Each removable wing of a drone slides onto a main tube, and a smaller locating pin, 99 mm behind the tube, keeps it from turning. Design that pin. Distances are inboard from the wing's root face.

- It is fixed in the root rib, which is 6 mm thick and lies just outboard of the face; its hole is 8.1 mm.
- It slides into an 8.2 mm hole in a solid root fairing that starts at the face, then through an 8.2 mm hole in a keel plate 43 to 46 mm in.
- A sprung latch pin, 3 mm thick, drops from above at 7 mm. Its tip stops 2.6 mm above the pin's axis, and it must keep the wing from sliding off.
- Worst side load is 190 N, when one lift rotor pulls 59 N alone, 320 mm from the tube. The outward pull is about 8 N, plus handling.
- Fitted and removed by hand, outdoors, for years.
- 200 a year.

The pin must slide freely, stay put in its rib and give the latch something to catch. All of that is round, so it is turned from 12 mm bar in 6061-T6.

The shank is 7.96 mm, which leaves 0.24 mm in the 8.2 mm holes. A head of 11 × 2 mm behind the rib takes the outward pull, so the glue alone doesn't. The shank reaches 49 mm inboard of the root face, 3 mm past the keel, and its end is tapered to find the holes.

The latch falls into a groove 4.4 mm wide and 1.5 mm deep. It goes all the way round, so the pin needs no clocking when it is bonded, and the 1.4 mm of spare width lets the latch drop in despite small errors in the seat. The 5 mm neck is the weakest section. 190 N over 19.6 mm² is only about 10 MPa of shear, and bending counts for more. If the fairing bore the pin only beyond the groove, the lever from the middle of the rib to the groove's far edge would be 12.2 mm: 190 N × 12.2 mm over a section modulus of 12.3 mm³ is about 190 MPa, against a yield of at least 240 MPa. The fairing also supports the pin between the face and the groove, so the true stress is lower.

The part in build123d (millimetres):

```python
"""Wing pin. z = 0 is the underside of its head, 6 mm outboard of the root face. The x values count outboard from the drone's middle, with the root face at 92."""

from typing import NamedTuple
from build123d import *

PLY = 3


class Foil(NamedTuple):
    """A lifting surface in its own frame: x along the span, y along the chord, z normal to it."""

    sweep: float  # of the leading edge, mm a mm
    chord: float  # at x = 0
    rake: float  # of the trailing edge, mm a mm
    thickness: float
    camber: float
    root: float
    knee: float  # where the skins end and the tip begins
    end: float
    curl: float  # how far the tip's leading edge turns aft
    flap: tuple  # the control surface's inner and outer end
    horn: float
    hinge_z: float
    hinges: tuple  # from the middle of the rear spar
    bay: tuple  # the servo's opening, from the horn and the hinge line: x0, x1, y0, y1
    spar: tuple  # y, z, diameter
    pin: tuple  # y, z, diameter
    plug: tuple  # y, z, width, height


WING = Foil(0.021, 238, -0.075, 0.13, 0.04, 92, 1120, 1200, 100, (615, 1159), 812, 4.6, (-225, -75, 75, 225), (-66, 22, -66, -10.5), (66, 6.5, 14), (165, 7.5, 8), (112, 8.5, 36, 13))
PLUNGER_X = 85


def turned(*outline):
    """A piece from its half section, (radius, z) round the outline."""
    with BuildPart() as part:
        with BuildSketch(Plane.XZ):
            Polygon(*outline, align=None)
        revolve(axis=Axis.Z)
    return part.part


PIN_GROOVE = (4.4, 1.5)


def root_pin_outline(foil, rib_thickness, tip_x, groove_x=None):
    """A pin with a head behind the root rib; the wing's has a groove for its latch. z runs inboard from the head."""
    r, head, (wide, deep) = foil.pin[2] / 2 - 0.02, foil.root + rib_thickness, PIN_GROOVE
    length, neck = head - tip_x, foil.pin[2] / 2 - deep
    groove = [(radius, head - groove_x + way * wide / 2) for radius, way in ((r, -1), (neck, -1), (neck, 1), (r, 1))] if groove_x else []
    return [(0, -2), (r + 1.5, -2), (r + 1.5, 0), (r, 0), *groove, (r, length - 1), (r - 0.4, length), (0, length)]


WING_PIN = root_pin_outline(WING, 2 * PLY, 43, PLUNGER_X)

result = turned(*WING_PIN)
```
